Compressed air at 6 bar enters a robot's tilting hand through the hollow middle of its drive. This part stands on the hand and carries a bought swivel elbow clear of the drive. Heights are from the hand's face.

- Hand: M8 thread, 12 mm deep, below a recess 12.2 mm wide and 1.15 mm deep that holds a 9 × 1.5 O-ring; 3 mm air hole.
- Drive: 21 mm bore, turning at up to about 4,100 rpm; screw heads on its end reach 43.7 mm.
- Swivel: M5 male, 4 mm long, 9 mm collar, 15.5 mm tall; its 7.6 mm side port is centred 11 mm up.
- A cover's inside lies at 59 mm.
- With its pulley off, the drive ends at 31 mm; an ordinary spanner must then be able to remove this part. 600 a year.

The height has a narrow window. The swivel's side port must pass over the drive's screw heads, so the stem has to be taller than 36.5 mm. The swivel's top must stay under the cover, so it has to be shorter than 43.5 mm. I take 41, which leaves 4.5 mm below the port and 2.5 mm above the swivel.

The shank is 9 mm thick, 6 mm clear of the spinning bore all round. At its foot a 15 mm collar covers the O-ring's recess and still clears the bore by 3 mm. Below it come a 2 mm undercut and 10 mm of M8, so the collar pulls down flat.

A 2.5 mm hole runs through. The top is tapped M5 for the swivel, 6 mm deep, and has two flats 8 mm across for the spanner. They begin at 36 mm, 5 mm above the drive once its pulley is off.

Free-cutting brass suits a small turned part with threads at both ends, and it does not rust in damp air.

The part in build123d (millimetres):

```python
"""Air stem."""

import math
from collections import namedtuple
from build123d import *

LEAD_IN = 0.5
PITCH = {3: 0.5, 4: 0.7, 5: 0.8, 6: 1, 8: 1.25, 10: 1.5, 12: 1.75, 16: 2}
STEM_D = 8
STEM_THREAD = 12


def on_z(z, way=1, x=0):
    return Plane((x, 0, z), x_dir=(1, 0, 0), z_dir=(0, 0, way))


def oblong(u0, u1, v0, v1, r=0):
    return [(u0, v0, r), (u1, v0, r), (u1, v1, r), (u0, v1, r)]


def outline(points, plane=Plane.XY):
    """A face through corners (u, v) or (u, v, radius)."""
    spots, stops, edges = [Vector(p[0], p[1]) for p in points], [], []
    for k, p in enumerate(points):
        at = spots[k]
        a, b = (spots[k - 1] - at).normalized(), (spots[(k + 1) % len(spots)] - at).normalized()
        r, half = p[2] if len(p) > 2 else 0, math.radians(a.get_angle(b)) / 2
        stops.append((at + a * (r / math.tan(half)), at + (a + b).normalized() * (r / math.sin(half) - r), at + b * (r / math.tan(half))) if r else (at,))
    for here, after in zip(stops, stops[1:] + stops[:1]):
        if len(here) == 3:
            edges.append(Edge.make_three_point_arc(*here))
        if (after[0] - here[-1]).length > 1e-6:
            edges.append(Edge.make_line(here[-1], after[0]))
    face = Face(Wire(edges))
    return plane * (face if face.normal_at().Z > 0 else -face)


def turned(profile, plane=Plane.XY):
    """A half section of (radius, height) corners, revolved about the plane's normal."""
    return plane * Solid.revolve(outline(profile, Plane.XZ), 360, Axis.Z)


def inset(points, by):
    """The outline, moved inward all round."""
    spots, moved = [Vector(p[0], p[1]) for p in points], []
    hand = math.copysign(1, sum(a.cross(b).Z for a, b in zip(spots, spots[1:] + spots[:1])))
    for k, p in enumerate(points):
        a, b = (spots[k] - spots[k - 1]).normalized(), (spots[(k + 1) % len(spots)] - spots[k]).normalized()
        at = spots[k] + Vector(0, 0, hand).cross(a + b) * (by / (1 + a.dot(b)))
        moved.append((at.X, at.Y, p[2] - by * math.copysign(1, hand * a.cross(b).Z) if len(p) > 2 and p[2] else 0))
    return moved


def prism(points, plane, height, draft=0):
    """An outline that rises from the plane, and narrows by the draft."""
    if not draft:
        return Solid.extrude(outline(points, plane), plane.z_dir * height)
    top = outline(inset(points, height * math.tan(math.radians(draft))), plane.offset(height))
    return Solid.make_loft([outline(points, plane).outer_wire(), top.outer_wire()], ruled=True)


def rod(d, plane, height, at=(0, 0), draft=0):
    """A round boss that rises from the plane, and narrows by the draft."""
    foot = Plane(plane.from_local_coords(at), x_dir=plane.x_dir, z_dir=plane.z_dir)
    return Solid.make_cone(d / 2, d / 2 - height * math.tan(math.radians(draft)), height, foot) if draft else Solid.make_cylinder(d / 2, height, foot)


Cut = namedtuple("Cut", "kind plane size depth at fine", defaults=[((0, 0),), 0])


def pitch_of(cut):
    return cut.fine or PITCH[cut.size]


def pilot_drill(cut):
    """Diameter and full depth of the hole under a thread or a reamed fit."""
    if cut.kind == "ream":
        return round(cut.size - 0.2, 1) if cut.size < 13 else round(cut.size) - 0.25, cut.depth + 1
    return cut.size - pitch_of(cut), cut.depth + (2 * pitch_of(cut) if cut.kind == "tap" else 0)


def cutter(cut):
    """The room that a feature takes out of a piece, at each of its places."""
    if isinstance(cut.size, list):
        tool = prism(cut.size, Plane.XY, cut.depth)
    elif cut.kind in ("face", "seat", "back"):
        tool = rod(cut.size, Plane.XY, cut.depth)
    elif cut.kind == "bore":
        r = cut.size / 2
        tool = turned([(0, 0.2), (r + LEAD_IN + 0.2, 0.2), (r, -LEAD_IN), (r, -cut.depth), (0, -cut.depth)])
    elif cut.kind in ("tap", "ream"):
        r, (core, deep) = cut.size / 2, pilot_drill(cut)
        tool = turned([(0, 0.2), (r, 0.2), (r, -cut.depth), (core / 2, -cut.depth), (core / 2, -deep), (0, -deep - 0.18 * core)])
    elif cut.kind == "blind":
        tool = turned([(0, 0.2), (cut.size / 2, 0.2), (cut.size / 2, -cut.depth), (0, -cut.depth - 0.3 * cut.size)])
    else:
        tool = rod(cut.size, on_z(-cut.depth), cut.depth + 0.2)
    return [cut.plane.location * Pos(*at) * tool for at in cut.at]


def cutters(cuts):
    return [solid for cut in cuts.values() for solid in cutter(cut)]


STEM_L, STEM_NECK, STEM_COLLAR = 41, 6.3, 15
AIR_STEM = [(1.25, -STEM_THREAD), (STEM_D / 2 - 0.8, -STEM_THREAD), (STEM_D / 2, 0.8 - STEM_THREAD), (STEM_D / 2, -2), (STEM_NECK / 2, -2), (STEM_NECK / 2, 0), (STEM_COLLAR / 2, 0), (STEM_COLLAR / 2, 3),
            (4.5, 3), (4.5, STEM_L), (2.5, STEM_L), (2.5, STEM_L - 6), (2.1, STEM_L - 6), (2.1, STEM_L - 8), (1.25, STEM_L - 8.3)]
AIR_STEM_CUTS = {"spanner flats": Cut("seat", on_z(STEM_L - 5), oblong(-5.5, 5.5, -14, 14, 5.2), 6, [(9.5, 0), (-9.5, 0)])}
profile = AIR_STEM
cuts = AIR_STEM_CUTS

with BuildPart() as piece:
    with BuildSketch(Plane.XZ):
        add(outline(profile))
    revolve(axis=Axis.Z)
    if cuts:
        add(cutters(cuts), mode=Mode.SUBTRACT)

result = piece.part
```
